Between the walls of an oil-filled transformer tank and the flange for its cover we need an upright ring. Two identical pieces, half a turn apart about the tank's vertical axis, must close it.

Heights are from the foundation, other sizes from the tank's centre. The walls end at 608: 2.5 mm sheet, 276 x 708 outside, corners R16. The flange's underside is at 676, and its opening is 264 x 694. On one long side a cooling wall, 671 long, laps the ring's outer face up to 630, so this face must be flat and 138 from the centre. Inside, the ring must be no shorter than the walls, 703.

At the worst oil pressure, 34 kPa at mid-height, the 565 high back wall pulls outward on the lower edge with 0.034 x 565 / 2 = 9.6 N/mm. It stands outdoors, with oil up to 100 °C inside. We build 400 tanks a year, so 800 pieces.

Two equal pieces have to make a closed ring, so each is a J: one long side of 672 mm, one end of 276 and a return of 40. That takes two bends a piece, and both butt seams fall on straight sheet, 24 mm past a corner. One of them lies behind the cooling wall, 19.5 mm from its end, where a bead would hold that wall off the flat face, so it is ground flush outside before the wall goes on. The pieces are laser-cut and folded, 68 mm high to fill the space from 608 to 676.

The back wall decides thickness and steel. Taken as hinged at the lower edge, its 9.6 N/mm acts on a 68 mm lever. With the pressure on the band itself that is about 725 N mm per mm of length, or 270 MPa in 4 mm sheet. S235 would yield, S355 does not. In 3 mm it would be over 480 MPa.

The outside radius is 16, to follow the walls. The ring is 712 long outside, 4 more than the walls, so that the thicker sheet still leaves 704 inside.

The part in OpenSCAD (millimetres):

```openscad
// Rim band. One end and one side of the rim's upright; two make the frame.
// z = 0 is its lower edge, 608 above the foundation.

$fn = 96;

TANK_W = 276;
TANK_R = 16;
COVER_T = 5;
COVER_Z = 690;
CEILING_Z = COVER_Z - COVER_T;
STOP_BAR_T = 4;
RIM_T = 5;
RIM_Z = CEILING_Z - STOP_BAR_T - RIM_T;
BAND_Z = 608;  // the rim's upright
BAND_L = 712;
BAND_T = 4;
BAND_RETURN = 40;

seam = BAND_L / 2 - BAND_RETURN;  // the butt weld behind the cooling wall is ground flush outside before that wall goes on

module rounded_rectangle(w, l, r) {
    offset(r = r)
        square([w - 2 * r, l - 2 * r], center = true);
}

module band() {
    linear_extrude(height = RIM_Z - BAND_Z)
        difference() {
            rounded_rectangle(TANK_W, BAND_L, TANK_R);
            rounded_rectangle(TANK_W - 2 * BAND_T, BAND_L - 2 * BAND_T, TANK_R - BAND_T);
            polygon([
                [-TANK_W, seam], [0, seam], [0, -seam],
                [TANK_W, -seam], [TANK_W, BAND_L], [-TANK_W, BAND_L]
            ]);
        }
}

band();
```
